- Closes the rear of an equipment cabinet on a mobile robot, and comes off for service. 50 a year.
- Datum: the pedestal's flank at the panel's right edge, seen from outside, and the underside of the cabinet floor; mm to the left and up.
- Two T-slot uprights, 30 wide, stand at 17 and 273 left; their slots take M5 nuts at any height.
- The cabinet's corner is at 288 left.
- The pedestal's rear face stands 5 proud of the uprights' rear faces; the corner between it and the flank is rounded, radius 18.
- The deck's rim hangs down to height 340, in line with the panel.
- A bracket for the hand-held operator panel, 1.5 kg, is clamped over this piece to both uprights at height 307.
- That panel's cable enters through an M16 gland at 158 left, 112 up.
- Cooling air enters and leaves elsewhere.
- Every kilogram counts on the battery.

This is a cover, not a frame: the bracket's screws pass through it into the uprights, so it is only clamped. A flat 2 mm sheet of 5052 is enough. It weighs 0.51 kg, where steel of the same thickness would weigh 1.5 kg. It is laser-cut and powder-coated, without bends.

Its size comes from the gaps. It starts 0.5 from the line of the pedestal's flank, stops 6 short of the cabinet's corner, and ends 1 below the deck's rim: 281.5 x 339. The pedestal's corner is rounded there, so the gap that shows is 6 at the sheet's back and 8.5 at its front; behind it, the upright leaves a slit of 2 into the cabinet.

Four 5.5 holes lie over the uprights. The upper pair, at height 307, shares its screws with the bracket; the lower pair is at 85. The panel can therefore come off only after the bracket, which I accept because the bracket needs the uprights. A 16.2 hole takes the gland. There are no air slots, since the air goes another way.

The part in OpenSCAD (millimetres):

```openscad
// Rear panel, seen from outside: x to the right from the robot's centreline, y up from the ground, z outward from the uprights.
// The brief's datum is at x = 48, y = 358.

$fn = 96;

POST_TOP = 358;
CABINET_X = 240;
PANEL_T = 2;
PANEL_TOP = 697;
PANEL_SHORT = 6;
PROFILE = 30;
PEDESTAL_AT = [148, -282];
PEDESTAL = [200, 216];
PANEL_SCREW_Z = [443, 665];
PANEL_GLAND = [-110, 470];
CLEAR_5 = 5.5;
eps = 0.01;

PEDESTAL_X = PEDESTAL_AT[0] - PEDESTAL[0] / 2;  // its inner face
UPRIGHT_X = CABINET_X - PROFILE / 2;

// The panel's left and right edge, and its screws' places across.
x0 = -(CABINET_X - PANEL_SHORT);
x1 = PEDESTAL_X - 0.5;
screws = [-UPRIGHT_X, PEDESTAL_X - 17];

module bore(d, z0, z1, at) {
    translate([at[0], at[1], z0 - eps])
        cylinder(d = d, h = z1 - z0 + 2 * eps);
}

module panel() {
    difference() {
        translate([x0, POST_TOP, 0])
            cube([x1 - x0, PANEL_TOP - POST_TOP, PANEL_T]);
        for (x = screws, z = PANEL_SCREW_Z)
            bore(CLEAR_5, 0, PANEL_T, [x, z]);
    }
}

difference() {
    panel();
    bore(16.2, 0, PANEL_T, PANEL_GLAND);
}
```
